We need the carrier for the cells and switch of a small toy robot, 50,000 a year. It is wired on the bench, then closed in between two shells from left and right. Datum: wheel axis on the middle plane, y to the tail, z up.

- Three AAA cells lie lengthwise at 10.6 pitch, undersides at z 11.6. Contact plates back onto y −42.65 and 5.55. Their tabs, 2.4 × 0.3, point down at x ±5.3. Their dimples stand 0.6 off the wall, and a reversed cell's flat end must not touch them.
- Springs press up to 4.9 N per cell.
- Shell slots, 1.2 high from z 10.5, lie round y −45.35 and 8.25, each 2.6 long. Side walls stand at x ±11.3.
- Switch, 11.5 × 5 × 4 deep: face at y −51.1, centre at z 12.9, pins to the tail. The shells close it in, with their front wall at y −51.3 and an inner deck from z 15.7 to 17.1. The deck ends at about y −43.9, close to the tray's front end wall.
- M2 nut at y 8.6, top at z 12.5, put in from below; the shells lay a shelf under it at z 10.5. Round its screw, 6 wide, the lid's underside is at z 17.3; elsewhere the lid is hollow, with its roof at z 22.2.
- One 0.9 mm lead runs lengthwise below the cells, clear of the gears.

Everything is wired before the shells close, so one ABS moulding holds it all. At 50,000 a year a mould pays. The floor is 1.0 thick, and its four bevelled corners enter the shells' slots.

Three springs put 14.7 N on each end wall, 3.95 mm above the kerb. On a wall 22 wide and about 1.05 thick that is roughly 14 MPa, a third of ABS's yield. But the load stands for months, and ABS creeps: at the springs' height the walls lean out by about 0.25 at first, 0.06 as they bend and 0.19 as the floor bows, and perhaps twice that in time. The springs, pressed in by 2 mm, can follow, and the shells' deck backs the front wall once it has leaned by 0.2 to 0.3.

The kerbs stand 1.0 off the walls. The contacts' dimples reach 0.6, so a reversed cell stops 0.4 short. The tab slots run through kerb and floor, each with a small rib that presses the tab to the wall.

The dividers between the cells are hollow underneath. One hollow takes the lead, and three pairs of ribs 0.85 apart grip it. The switch drops into a pocket open to the top and front. A tower takes the nut in a hexagon 4.02 across flats with three crush ribs, and rises to carry the lid beside the screw.

M2 nuts run from 3.82 to 4.00 across flats. In a plain hexagon of 3.94 a small one would be up to 0.12 loose, and could drop out until the shells' shelf lies under it. So the hexagon clears the largest nut, and three alternate flats each carry a crush rib 0.15 high, which bites by 0.05 on the smallest nut and 0.14 on the largest.

The gap left in the rear end wall for the tower is 6.4 wide. At 6.6, draft would open a slit on each side of the tower, from z 15.4 up and 0.04 wide at the top, and no mould can form that. At 6.4, wall and tower still overlap by 0.06 there.

The part in CadQuery (millimetres):

```python
"""Tray."""

import math
import cadquery as cq

DRAFT = 0.6
LEAD_IN = 0.6  # at the mouth of the switch's pocket
WALL = 1.4
FRONT = -52.7
SEAM_Z, SEAM_GAP = 17.2, 0.12
LID_SCREW_Y = 8.6
CLEAR_D = 2.2
SWITCH_Z = 12.9
CELL_PITCH = 10.6
TRAY_Z, TRAY_T, TRAY_SIDE, END_WALL, END_TOP = 10.6, 1.0, 11.0, 1.1, 19.0
FLOOR = TRAY_Z + TRAY_T
BAY_FRONT, BAY_REAR = -42.65, 5.55
BAY, BAY_Y = BAY_REAR - BAY_FRONT, (BAY_FRONT + BAY_REAR) / 2
EAR_L = 2.6
TOWER_W = 6.8
TOWER_END = 11.2
TOWER_STEP = 13.8
NUT_TOP = 12.5
NUT_AF = 4.0
NUT_T = 1.6
NUT_RIB = 0.15  # height of the crush ribs, for nuts from 3.82 to 4.00 across flats
KERB_W, KERB_H, SLOT_W = 1.0, 1.2, 0.6
DIVIDER = [(-1.95, 0), (1.95, 0), (1.6, 1.2), (0.8, 2.1), (-0.8, 2.1), (-1.6, 1.2)]
CHANNEL = [(-0.8, 0), (0.8, 0), (0.55, 1.9), (-0.55, 1.9)]
CHANNEL_L, GRIP_D, GRIP_GAP, GRIP_PITCH, GRIPS = 43.0, 1.6, 0.85, 14.0, 3
STRIP = 0.3
TAB_W = 2.4
TAB_PRESS = 0.04
SWITCH_W = 11.5
SWITCH_H = 5.0
SWITCH_T = 4.0
THROW = 3.0
SWITCH_Y = FRONT + WALL + 0.2
SWITCH_BACK = SWITCH_Y + SWITCH_T
CHEEK_T, CHEEK_TOP, LEDGE_T, LEDGE_W = 1.1, 14.6, 0.9, 0.7


def across(y):
    """The plane square to the robot's length at y; it looks forward."""
    return cq.Workplane("XZ", origin=(0, y, 0))


BRIDGES = [(-CELL_PITCH / 2, BAY_FRONT, 1), (CELL_PITCH / 2, BAY_REAR, -1)]
ENDS = [(CELL_PITCH / 2, BAY_FRONT, 1), (-CELL_PITCH / 2, BAY_REAR, -1)]


def flared(z, height, angle):
    """A block of the switch's plan at z that widens upward by angle on every side."""
    grow = 2 * height * math.tan(math.radians(angle))
    return (
        cq.Workplane("XY", origin=(0, SWITCH_BACK - SWITCH_T, z))
        .rect(SWITCH_W, 2 * SWITCH_T)
        .workplane(offset=height)
        .rect(SWITCH_W + grow, 2 * SWITCH_T + grow)
        .loft()
    )


def switch_seat():
    """The room for the switch in the tray's pocket, open to the front and upward."""
    seat = flared(SWITCH_Z - SWITCH_H / 2, SWITCH_H, DRAFT)
    return seat.union(flared(CHEEK_TOP - LEAD_IN, LEAD_IN, 30))


base = cq.Plane(origin=(0, 0, TRAY_Z))
front, rear, cheek = BAY_FRONT - END_WALL, BAY_REAR + END_WALL, SWITCH_W / 2 + CHEEK_T

# Floor with four ears, bevelled where they enter the shells' forks
side = [(SWITCH_W / 2, front), (SWITCH_W / 2, front - EAR_L), (TRAY_SIDE, front - EAR_L), (TRAY_SIDE, rear + EAR_L)]
tray = (
    cq.Workplane(base)
    .polyline(side + [(-x, y) for x, y in reversed(side)])
    .close()
    .extrude(TRAY_T)
    .edges("|Z and (>X or <X)")
    .fillet(0.5)
)
for y in (rear, front - EAR_L):
    bevel = (
        across(y)
        .polyline([(TRAY_SIDE, FLOOR - 0.35), (TRAY_SIDE, FLOOR), (TRAY_SIDE - 0.7, FLOOR)])
        .close()
        .extrude(-EAR_L)
    )
    tray = tray.cut(bevel).cut(bevel.mirror("YZ"))

# End walls, which back the contacts; the rear one is low under the lid's notch
front_wall = (
    cq.Workplane(base)
    .center(0, BAY_FRONT - END_WALL / 2)
    .rect(2 * TRAY_SIDE, END_WALL)
    .extrude(END_TOP - TRAY_Z, taper=DRAFT)
)
notch = TOWER_W / 2 - 0.2  # the tower overlaps it, so that draft opens no slit
rear_wall = (
    cq.Workplane(base)
    .center((TRAY_SIDE + notch) / 2, BAY_REAR + END_WALL / 2)
    .rect(TRAY_SIDE - notch, END_WALL)
    .extrude(END_TOP - TRAY_Z, taper=DRAFT)
)
tray = tray.union(front_wall).union(rear_wall).union(rear_wall.mirror("YZ"))

# Tower for the lid's nut
for end, top in ((TOWER_END, SEAM_Z + SEAM_GAP), (LID_SCREW_Y + NUT_AF / 2 + END_WALL, TOWER_STEP)):
    tray = tray.union(
        cq.Workplane(base)
        .center(0, (BAY_REAR + end) / 2)
        .rect(TOWER_W, end - BAY_REAR)
        .extrude(top - TRAY_Z, taper=DRAFT)
    )
flat_to_corner = 1 / math.cos(math.radians(30))
nut_entry = (
    cq.Workplane(base)
    .center(0, LID_SCREW_Y)
    .polygon(6, (NUT_AF + 0.3) * flat_to_corner)
    .extrude(NUT_TOP - NUT_T - TRAY_Z, taper=20)
)
nut = (
    cq.Workplane("XY", origin=(0, LID_SCREW_Y, NUT_TOP - NUT_T))
    .polygon(6, (NUT_AF + 0.02) * flat_to_corner)
    .extrude(NUT_T)
)
# Crush ribs on three alternate flats
ribs = (
    cq.Workplane("XY", origin=(0, LID_SCREW_Y, NUT_TOP - NUT_T))
    .polarArray(NUT_AF / 2 + 0.01 + NUT_RIB, 30, 360, 3)
    .circle(2 * NUT_RIB)
    .extrude(NUT_T)
)
screw = cq.Workplane(base).center(0, LID_SCREW_Y).circle(CLEAR_D / 2).extrude(END_TOP - TRAY_Z)
tray = tray.cut(nut_entry).cut(nut.cut(ribs)).cut(screw)

# Pocket for the switch: two cheeks, a stop on each, and a ledge across, so that it is wired on the tray and goes in with it
stop = THROW + 1.2
cheeks = (
    cq.Workplane(base)
    .polyline([(SWITCH_W / 2, SWITCH_Y + 0.2), (cheek, SWITCH_Y + 0.2), (cheek, front + 0.3), (SWITCH_W / 2, front + 0.3),
               (SWITCH_W / 2, SWITCH_BACK + CHEEK_T), (stop, SWITCH_BACK + CHEEK_T), (stop, SWITCH_BACK), (SWITCH_W / 2, SWITCH_BACK)])
    .close()
    .extrude(CHEEK_TOP - TRAY_Z, taper=DRAFT)
    .mirror("YZ", union=True)
)
ledge = (
    cq.Workplane(base)
    .center(0, SWITCH_BACK + (CHEEK_T - LEDGE_W) / 2)
    .rect(2 * cheek, LEDGE_W + CHEEK_T)
    .extrude(SWITCH_Z - SWITCH_H / 2 - LEDGE_T - TRAY_Z)
)
tray = tray.union(cheeks.union(ledge).cut(switch_seat()))

# Kerbs carry the contacts, and keep the flat end of a reversed cell off the dimple
tray = tray.union(
    cq.Workplane("XY", origin=(0, 0, FLOOR))
    .pushPoints([(0, BAY_FRONT + KERB_W / 2 - 0.1), (0, BAY_REAR - KERB_W / 2 + 0.1)])
    .rect(2 * TRAY_SIDE - 0.1, KERB_W + 0.2)
    .extrude(KERB_H)
)

# Dividers between the cells, hollow underneath; three pairs of ribs in the right one grip the red lead
divider = (
    across(BAY_Y)
    .center(CELL_PITCH / 2, FLOOR)
    .polyline(DIVIDER)
    .close()
    .extrude(BAY / 2 - KERB_W, both=True)
)
channel = (
    across(BAY_Y)
    .center(CELL_PITCH / 2, TRAY_Z)
    .polyline(CHANNEL)
    .close()
    .extrude(CHANNEL_L / 2, both=True)
)
grips = (
    cq.Workplane(base)
    .center(-CELL_PITCH / 2, BAY_Y)
    .rarray(GRIP_D + GRIP_GAP, GRIP_PITCH, 2, GRIPS)
    .circle(GRIP_D / 2)
    .extrude(CHANNEL[2][1])
)
tray = tray.union(divider).union(divider.mirror("YZ"))
tray = tray.cut(channel).cut(channel.mirror("YZ").cut(grips))

# Slots for the contacts' tabs, each with a rib that presses the tab to the wall
slots = (
    cq.Workplane(base)
    .pushPoints([(x, y + way * SLOT_W / 2) for x, y, way in BRIDGES + ENDS])
    .rect(TAB_W - TAB_PRESS, SLOT_W)
    .extrude(TRAY_T + KERB_H)
)
tab_ribs = (
    cq.Workplane(base)
    .pushPoints([(x, y + way * SLOT_W) for x, y, way in BRIDGES + ENDS])
    .circle(SLOT_W - STRIP + TAB_PRESS / 2)
    .extrude(TRAY_T + KERB_H)
)
tray = tray.cut(slots.cut(tab_ribs))

result = tray
```
